Hand or automatic reset: the user chooses with a screwdriver, by a quarter turn of this knob on top of an overload relay. Below, it acts as a two-position stop for the trip rocker.

Use the knob's axis and the roof's top face as datum. The roof is 2 mm thick with a 9.3 mm hole, widened to 10.3 mm over the front half of its circle. A shelf 4.55 mm down and 1.8 mm thick has a 5.2 mm bearing, open to the front. On the shelf lies a wave washer, 10 mm outside, which needs 0.5 mm of height.

The rocker's end is a bar 2.4 mm in diameter that comes from the right. For hand reset it must stop with its centre 1.75 mm from the axis, 11 mm down. For automatic reset it must stop at 3.7 mm, 9.35 mm down. It rests with about 1 N. The knob must stay where it is set. Make 100,000 a year.

The two stops come from one shaft. Its round side must lie 3.7 - 1.2 = 2.5 mm from the axis, so the shaft is 5 mm in diameter, which also suits the 5.2 mm bearing. A flat 0.55 mm from the axis lets the bar in to 1.75 mm. The flat begins just below the shelf, so the shaft stays fully round in its bearing, and it ends 12.5 mm down, below the bar's lowest contact.

The head is 9 mm in diameter. A quarter-circle lug, 10 mm across, runs in the widened half of the roof's hole and limits the turn to 90°. A collar of 10.8 mm cannot pass the roof; the wave washer presses it up, and that friction holds the setting.

The top has a cross recess 3 mm deep and a small pointer mark. PBT with 30% glass keeps these fits in damp air, and one injection moulding forms them all.

The part in build123d (millimetres):

```python
"""Mode selector. Its flat lets the rocker past centre (hand reset); its round side stops it short (automatic).

The origin lies on the knob's axis, 103 mm below the roof's top face; z points up, x to the right and -y to the front.
"""

from math import cos, radians, sin
from build123d import *

CUT = Mode.SUBTRACT
TOP = 103
CEILING = 101
MODE, MODE_D, MODE_JOURNAL = (0, 19.2), 9, 5
SHELF = 98.4
WASHER_GAP = 0.55
ROCKER_PIVOT = (13.5, 80)
MODE_ARM = (-8.5, 14.5)
KNUCKLE_D = 2.4
TRIPPED = 14


def about(middle, half):
    return middle - half, middle + half


def swung(point, pivot, angle=0):
    """Where a point of a lever lies, with the lever on its pivot and turned by angle."""
    c, s = cos(radians(angle)), sin(radians(angle))
    return pivot[0] + point[0] * c - point[1] * s, pivot[1] + point[0] * s + point[1] * c


def pull(profile, plane, way, taper, mode):
    """Extrudes a profile from a plane along the vector way, narrowing by taper."""
    body = Solid.extrude(plane * profile.face(), way)
    if taper:
        body = body.draft(body.faces().filter_by(plane, reverse=True), Plane(plane.origin, z_dir=way), taper)
    add(body, mode=mode)


def outline(points):
    return Face(Wire.make_polygon(points))


def corners(us, vs):
    return [(us[0], vs[0]), (us[1], vs[0]), (us[1], vs[1]), (us[0], vs[1])]


def upright(points, zs, mode=Mode.ADD, taper=0):
    """Extrudes an (x, y) outline along z."""
    pull(outline(points), Plane.XY.offset(zs[0]), (0, 0, zs[1] - zs[0]), taper, mode)


def disc(centre, d, zs, mode=Mode.ADD, arc=(0, 360)):
    """An upright cylinder, or its sector between two angles."""
    with Locations(Location((*centre, min(zs)), arc[0])):
        add(Solid.make_cylinder(d / 2, abs(zs[1] - zs[0]), angle=arc[1] - arc[0]), mode=mode)


def cross(span, width):
    """Outline of a cross recess."""
    a, b = span / 2, width / 2
    return [swung(p, (0, 0), turn) for turn in range(0, 360, 90) for p in ((a, -b), (a, b), (b, b))]


flat = swung(MODE_ARM, ROCKER_PIVOT, TRIPPED)[0] - KNUCKLE_D / 2 - MODE[0]
with BuildPart() as selector:
    disc((0, 0), MODE_D, (CEILING - 0.05, TOP + 0.2))
    disc((0, 0), MODE_D + 1, (CEILING - 0.05, TOP + 0.2), arc=(180, 270))
    disc((0, 0), 10.8, (SHELF + WASHER_GAP, CEILING - 0.05))
    disc((0, 0), MODE_JOURNAL, (90.5, SHELF + WASHER_GAP))
    upright(corners((flat, 3), about(0, 3)), (90, SHELF - 2), CUT)
    upright([swung(p, (0, 0), 45) for p in cross(4.6, 1)], (TOP + 0.2, 100.2), CUT)
    upright([(-2.9, -2.9), (-0.6, -2.2), (-2.2, -0.6)], (TOP + 0.2, TOP - 0.1), CUT)

result = selector.part
```
